A 240 x 172 mm tablet of half a kilo is carried on a robot's chest by this part, which sits on the front of a printed mount 96 mm wide and 96 mm high. On each side of the mount are two M4 inserts, 18 mm above and below its middle and 8.5 mm behind its front face; the tablet has a smooth metal back without threads, and its supply lead comes through the middle of the mount. Visitors may press on the tablet's edge with 60 N, the tablet must come off from the sides without reaching behind it, and three are needed a year.

A back without threads means adhesive tape, and that wants a flat, stiff face. A plate 101.5 mm wide and 130 mm high gives the tape ample area and stays hidden behind the tablet. It is 2 mm S235, laser-cut and painted black. A press on the tablet's side edge acts 72 mm beyond the mount and pulls the far leg with 60 x 72 / 96 = 45 N, which its two screws hold.

Two legs, 18 mm deep, are bent back along the mount's sides. If both were screwed tight, any error in the bend or the print would spring the plate and strain the tape. So one leg is screwed down through 4.5 mm holes. The other stands 1.5 mm clear of the mount, and its two 7.3 mm eyes rest on the heads of two M4 cap screws. It carries weight there but is never pulled sideways.

The legs' holes are drilled in one jig after bending, because they must line up with inserts in both sides. A 24 mm hole in the middle passes the lead.

The part in CadQuery (millimetres):

```python
"""Tablet plate. One leg is screwed to the mount. The other stands clear of it and rests on two screw heads, so neither is sprung.

The origin lies at the mount's middle, in the plate's front face, 2 mm ahead of the mount's. The plate's height runs along y, and z points to the tablet.
"""

import cadquery as cq

LEAD_D = 24
MOUNT_W = 96
MOUNT_SCREW_PITCH = 36
MOUNT_SCREW_DEPTH = 10.5
HOLDER_T = 2
HOLDER_H = 130
HOLDER_LEG = 18
HOLDER_PLAY = 1.5  # between the plate's free leg and the mount
HOLDER_EYE = 7.3  # for the heads of the two M4 that carry that leg
CLEARANCE = {2.5: 2.9, 3: 3.4, 4: 4.5, 5: 5.5, 6: 6.6, 8: 9}


def block(left, right, top, radius):
    """A block from the legs' ends up to the top, with its two upper long edges rounded."""
    return (
        cq.Workplane("XY", origin=(left, 0, -HOLDER_LEG))
        .box(right - left, HOLDER_H, HOLDER_LEG + top, centered=(False, True, False))
        .edges("|Y and >Z")
        .fillet(radius)
    )


def leg_holes(leg, depth, diameter):
    """The cutters for a leg's two holes, from its outer face inward."""
    return (
        cq.Workplane("YZ", origin=(leg, 0, -MOUNT_SCREW_DEPTH))
        .pushPoints([(up * MOUNT_SCREW_PITCH / 2, 0) for up in (-1, 1)])
        .circle(diameter / 2)
        .extrude(depth)
    )


HOLDER_FAST, HOLDER_FREE = -MOUNT_W / 2 - HOLDER_T, MOUNT_W / 2 + HOLDER_PLAY + HOLDER_T  # the legs' outer faces

# sheet bent square, with an inner radius of one thickness
plate = block(HOLDER_FAST, HOLDER_FREE, 0, 2 * HOLDER_T).cut(
    block(HOLDER_FAST + HOLDER_T, HOLDER_FREE - HOLDER_T, -HOLDER_T, HOLDER_T)
)

# the free corners of the legs
plate = plate.edges("|X and <Z").fillet(4)

lead = cq.Workplane("XY").circle(LEAD_D / 2).extrude(-HOLDER_LEG)
plate = (
    plate.cut(lead)
    .cut(leg_holes(HOLDER_FAST, HOLDER_T, CLEARANCE[4]))
    .cut(leg_holes(HOLDER_FREE, -HOLDER_T, HOLDER_EYE))
)

result = plate
```
